Needed: the small toothed pulley of a servo belt drive, 600 a year.

The belt is HTD 5M, 15 mm wide and 350 mm long. It runs to a 48-tooth pulley at 85 mm centres. Datum is the motor shaft's axis. The shaft is Ø19, with a 6 mm wide key standing 2.5 mm proud.

Two separate rims, Ø40, lie against the pulley's end faces and keep the belt on; the large pulley has none. An M6 screw in the shaft's end clamps rims and pulley together, so the end faces must be flat and square. The pulley must slide onto the shaft and off again.

Torque is 3.2 N m continuous and 9.5 N m at peak, in both directions, at up to 3,270 rpm. The belt case is closed and dry.

Belt length and centre distance fix the tooth count: 2 × 85 + 2.5 × (48 + 22) + 5 = 350 mm, so it has 22 teeth. That makes it 33.9 mm in diameter over the teeth.

Little metal is left between teeth and keyway: 2.1 mm from a corner of the keyway to the nearest groove. I therefore choose 7075, a strong aluminium that also keeps the inertia low. At peak the belt pulls with 9.5 / 0.0175 = 540 N.

The width is 17 mm, so the 15 mm belt has 1 mm on each side between the rims. With the rims separate, the grooves run straight through from face to face and can be milled without a flange in the cutter's way.

The blank is turned and its keyway broached. A 19.02 mm bore slides on the shaft, and the 2.8 mm deep keyway leaves 0.3 mm over the key. Both bore ends have 0.5 mm lead-ins.

The model, in FreeCAD:

```python
"""Motor pulley."""

import math
import FreeCAD as App
import Part
from FreeCAD import Vector

LEAD_IN = 0.5
MOTOR_TEETH = 22
BELT_PITCH = 5
MOTOR_PULLEY_R = MOTOR_TEETH * BELT_PITCH / (2 * math.pi) - 0.57
GROOVE_W, GROOVE_DEPTH, TOOTH_TIP = 3.2, 2.2, 0.4
MOTOR_PULLEY_W = 17
MOTOR_KEY = (6, 20, 3.5, 2.8)
BORE_PLAY = 0.02
SHAFT_D = 19

MOTOR_BORE = SHAFT_D + BORE_PLAY


def pulley_teeth(radius, count):
    half_w = GROOVE_W / 2
    floor_x = radius - GROOVE_DEPTH
    side_x = floor_x + half_w

    # Centre of the tooth tip's rounding, and where it meets the outer circle
    tip_y = half_w + TOOTH_TIP
    tip_x = math.sqrt((radius - TOOTH_TIP) ** 2 - tip_y ** 2)
    tip_angle = math.atan2(tip_y, tip_x)
    rim_x, rim_y = radius * math.cos(tip_angle), radius * math.sin(tip_angle)
    mid_angle = (tip_angle - math.pi / 2) / 2
    mid_x = tip_x + TOOTH_TIP * math.cos(mid_angle)
    mid_y = tip_y + TOOTH_TIP * math.sin(mid_angle)

    pitch = 2 * math.pi / count
    edges = []
    for i in range(count):
        def at(x, y, angle=i * pitch):
            c, s = math.cos(angle), math.sin(angle)
            return Vector(x * c - y * s, x * s + y * c, 0)

        edges += [
            Part.Arc(at(rim_x, -rim_y), at(mid_x, -mid_y), at(tip_x, -half_w)).toShape(),
            Part.LineSegment(at(tip_x, -half_w), at(side_x, -half_w)).toShape(),
            Part.Arc(at(side_x, -half_w), at(floor_x, 0), at(side_x, half_w)).toShape(),
            Part.LineSegment(at(side_x, half_w), at(tip_x, half_w)).toShape(),
            Part.Arc(at(tip_x, half_w), at(mid_x, mid_y), at(rim_x, rim_y)).toShape(),
            Part.Arc(
                at(rim_x, rim_y),
                at(radius, 0, (i + 0.5) * pitch),
                at(rim_x, -rim_y, (i + 1) * pitch),
            ).toShape(),
        ]
    return Part.Face(Part.Wire(edges))


def keyed_bore(body, bore, key, length):
    """From z = 0 up, with a lead-in at each end and its keyway toward +x."""
    r = bore / 2
    body = body.cut(Part.makeCylinder(r, length))
    body = body.cut(Part.makeCone(r + LEAD_IN, r, LEAD_IN))
    body = body.cut(Part.makeCone(r, r + LEAD_IN, LEAD_IN, Vector(0, 0, length - LEAD_IN)))
    return body.cut(Part.makeBox(r + key[3], key[0], length, Vector(0, -key[0] / 2, 0)))


pulley = pulley_teeth(MOTOR_PULLEY_R, MOTOR_TEETH).extrude(Vector(0, 0, MOTOR_PULLEY_W))
pulley = keyed_bore(pulley, MOTOR_BORE, MOTOR_KEY, MOTOR_PULLEY_W)

result = pulley.removeSplitter()
Part.show(result)
```
